In a battery-powered quadcopter, one such bar per pole joins two battery leads to four motor leads. Each battery brings 100 A in hover and 350 A for seconds; each motor takes 50 and 175 A. The batteries and one motor connect at one end, the other three motors at the opposite end, all with M6 lugs whose palms are up to 13 mm wide. Two ring terminals for M4 screws feed the electronics, and their screws can only be reached from the lug side. The bar lies in an insulating carrier, held by two M3 screws that enter it 16 mm to one side of the bar's centre and 6 mm either way along it. Damp air reaches it. The lug screws' M6 nuts lie behind the bar, in pockets of the carrier that keep them from turning. 200 a year.

Three motors' current crosses the middle: 150 A in hover, 525 A at peak. I take copper 40 × 4 mm. Less the M3 and M4 holes there, about 130 mm² remain, which is 1.2 A/mm² in hover. Over the 38 mm between the lug rows that is about 5 µΩ, or 0.1 W.

The width comes from the lugs. Three 13 mm palms side by side need a pitch of 13.5 mm, and 40 mm leaves 3.2 mm of copper outside the outer 6.6 mm holes. The rows lie 19 mm either side of centre on a length of 54 mm.

The ring terminals' M4 holes are threaded in the bar itself, 8 mm off centre and 5 mm either way, because nobody can reach a nut behind it. The outline is laser-cut and the holes are drilled in a jig. Five micrometres of tin keep the lug faces from tarnishing.

The model, in OpenSCAD:

```openscad
// Bus bar.

$fn = 96;

BUS_W = 40;
BUS_L = 54;
BUS_T = 4;
LANE_PITCH = 13.5;
BUS_LUG_Y = 19;
BUS_SCREWS = [for (j = [1, -1]) [-16, j * 6]];
BUS_TAPS = [for (j = [1, -1]) [-8, j * 5]];
CLEAR_M3 = 3.4;
CLEAR_M6 = 6.6;
BUS_LUGS = [for (j = [1, -1], k = [-1, 0, 1]) [k * LANE_PITCH, j * BUS_LUG_Y]];
eps = 0.01;

module holes(points, d) {
    for (p = points)
        translate([p[0], p[1], -eps])
            cylinder(d = d, h = BUS_T + 2 * eps);
}

module bus_bar_blank() {
    offset(r = 4)
        square([BUS_W - 2 * 4, BUS_L - 2 * 4], center = true);
}

module bus_bar() {
    difference() {
        linear_extrude(BUS_T) bus_bar_blank();
        holes(BUS_LUGS, CLEAR_M6);
        holes(BUS_SCREWS, CLEAR_M3);
        holes(BUS_TAPS, 4);
    }
}

bus_bar();
```
